- Fairs the rear of an underwater thruster and holds the duct round its propeller.
- Datum: the motor housing's rear shoulder, 91 mm across; distances run aft.
- From it a 60 mm boss stands out to 14 mm, with three M4 threads on a 23 mm radius at 0°, 120° and 240°. A 29 mm seal boss goes on to 21 mm.
- A 12 mm shaft turns on the axis. The propeller's hub, 31 mm across, begins at 121 mm.
- The duct has six pockets on an 89.5 mm radius, every 60° from 30°. They are 9.2 mm across and open forward, with floors at 83 mm. Inward, each opens by a slot 4.2 mm wide with its floor at 84.5 mm, for whatever holds the duct. A 2.9 × 13 mm tapping screw comes through each 4 mm floor from aft.
- Load: up to 130 N along the axis from the duct.
- It should weigh little in water; foam can be poured in.
- Flooded, salt water. Yearly: 24.

A hollow cone with six thin arms would need many setups to machine, and 24 a year won't pay for a mould. It is printed in PA12, which doesn't corrode.

The outside tapers from 91 to 31 mm and ends 2 mm short of the propeller's hub. The wall is 3 mm, and the hollow is left for buoyant foam. At the rear a 14 mm bore clears the shaft by 1 mm all round, so the cone is no bearing.

Six struts, 3 mm thick, run out to 8 mm bosses that stand in the duct's pockets with 0.6 mm play. They lie edge-on to the flow and are about 19 mm deep at the cone. There, 130 N shared by six gives 22 N × 64 mm / (3 × 18.7² / 6) = 8 MPa.

A 4 mm flange rests on the housing's boss. Three 8 mm ways lead the M4 screws and the driver to it from aft, and open through the side before their walls would run thin.

CAD program (build123d, mm):

```python
"""Tail cone. It carries the duct, and is filled with foam. The shaft runs clear of it.

z runs forward, and the motor housing's rear shoulder lies at z = -80.
"""

import math
from build123d import *

CLEAR = {3: 3.4, 4: 4.5, 5: 5.5}
UP, DOWN = (Align.CENTER, Align.CENTER, Align.MIN), (Align.CENTER, Align.CENTER, Align.MAX)


def polar(radius, angle):
    return radius * math.cos(math.radians(angle)), radius * math.sin(math.radians(angle))


def circle_of(radius, angles):
    return [polar(radius, angle) for angle in angles]


MOTOR_END_D, MOTOR_END_Z, CONE_END_D, CONE_END_Z, CONE_WALL = 91, -80, 31, -199, 3
CONE_SLOT_Z = -146
CONE_LEDGE = (34, -163)
CONE_SCREW_WAY = 8
CONE_NECK_BORE = 14
CONE_BOSS_WAY = (30, -102)
STRUT_ANGLES, STRUT_T, STRUT_R, STRUT_BOSS_D = range(30, 390, 60), 3, 89.5, 8
STRUT_FRONT = -151
STRUT_BACK = -163
STRUT_ROOT_BACK = -172
BOSS_D, BOSS_END, CONE_SCREWS, CONE_FLANGE_T = 60, -94, circle_of(23, (0, 120, 240)), 4


def section(*profile):
    """Half section of a turned piece."""
    with BuildSketch(Plane.XZ) as half:
        with BuildLine():
            for a, b in zip(profile, [*profile[1:], profile[0][:2]]):
                ends = (a[0] / 2, a[1]), (b[0] / 2, b[1])
                if len(b) == 3:
                    RadiusArc(*ends, b[2])
                elif math.dist(*ends) > 1e-6:
                    Line(*ends)
        make_face()
    return half.sketch


def drilled(d, depth):
    Cylinder(d / 2, depth, align=DOWN, mode=Mode.SUBTRACT)


def on_top(points, z):
    return [Pos(x, y, z) for x, y in points]


def underneath(points, z):
    return [Pos(x, y, z) * Rot(180, 0, 0) for x, y in points]


def cone_d(z):
    return MOTOR_END_D + (CONE_END_D - MOTOR_END_D) * (z - MOTOR_END_Z) / (CONE_END_Z - MOTOR_END_Z)


CONE_ROOM = [(cone_d(z) - 2 * CONE_WALL, z) for z in (BOSS_END - CONE_FLANGE_T, CONE_LEDGE[1], CONE_END_Z + 12)]
CONE_ROOM.insert(2, CONE_LEDGE)

(_, flange), *_, (_, seat) = CONE_ROOM
with BuildPart() as cone:
    with BuildSketch(Plane.XZ) as strut:
        Polygon((15, STRUT_ROOT_BACK), (STRUT_R - STRUT_BOSS_D / 2, STRUT_BACK), (STRUT_R, STRUT_BACK), (STRUT_R, STRUT_FRONT - 1), (15, STRUT_FRONT - 1), align=None)
    extrude(amount=STRUT_T / 2, both=True)
    with Locations((STRUT_R, 0, STRUT_BACK)):
        Cylinder(STRUT_BOSS_D / 2, STRUT_FRONT - STRUT_BACK, align=UP)
    with Locations(*underneath([(STRUT_R, 0)], STRUT_BACK)):
        drilled(2.2, 10.5)
    arm = cone.part
    with PolarLocations(0, len(STRUT_ANGLES), STRUT_ANGLES[0]):
        add(arm)
    add(arm, mode=Mode.SUBTRACT)
    revolve(section((0, MOTOR_END_Z), (MOTOR_END_D, MOTOR_END_Z), (CONE_END_D, CONE_END_Z), (0, CONE_END_Z)), Axis.Z)
    revolve(section((0, MOTOR_END_Z), (BOSS_D + 1.4, MOTOR_END_Z), (BOSS_D + 0.4, MOTOR_END_Z - 0.5), (BOSS_D + 0.4, BOSS_END), (CONE_BOSS_WAY[0], BOSS_END), (CONE_BOSS_WAY[0], flange),
                    *CONE_ROOM, (CONE_NECK_BORE, seat), (CONE_NECK_BORE, CONE_END_Z), (0, CONE_END_Z)), Axis.Z, mode=Mode.SUBTRACT)
    with Locations(*on_top(CONE_SCREWS, BOSS_END)):
        drilled(CLEAR[4], CONE_FLANGE_T)
    with Locations(*on_top(CONE_SCREWS, flange)):
        drilled(CONE_SCREW_WAY, flange - CONE_END_Z)
    with Locations((0, 0, CONE_SLOT_Z)):
        with PolarLocations(CONE_SCREWS[0][0], len(CONE_SCREWS)):  # each way opens outward before its wall runs thin
            Box(CONE_SCREW_WAY, CONE_SCREW_WAY, CONE_SLOT_Z - CONE_END_Z, align=(Align.MIN, Align.CENTER, Align.MAX), mode=Mode.SUBTRACT)

result = cone.part
```
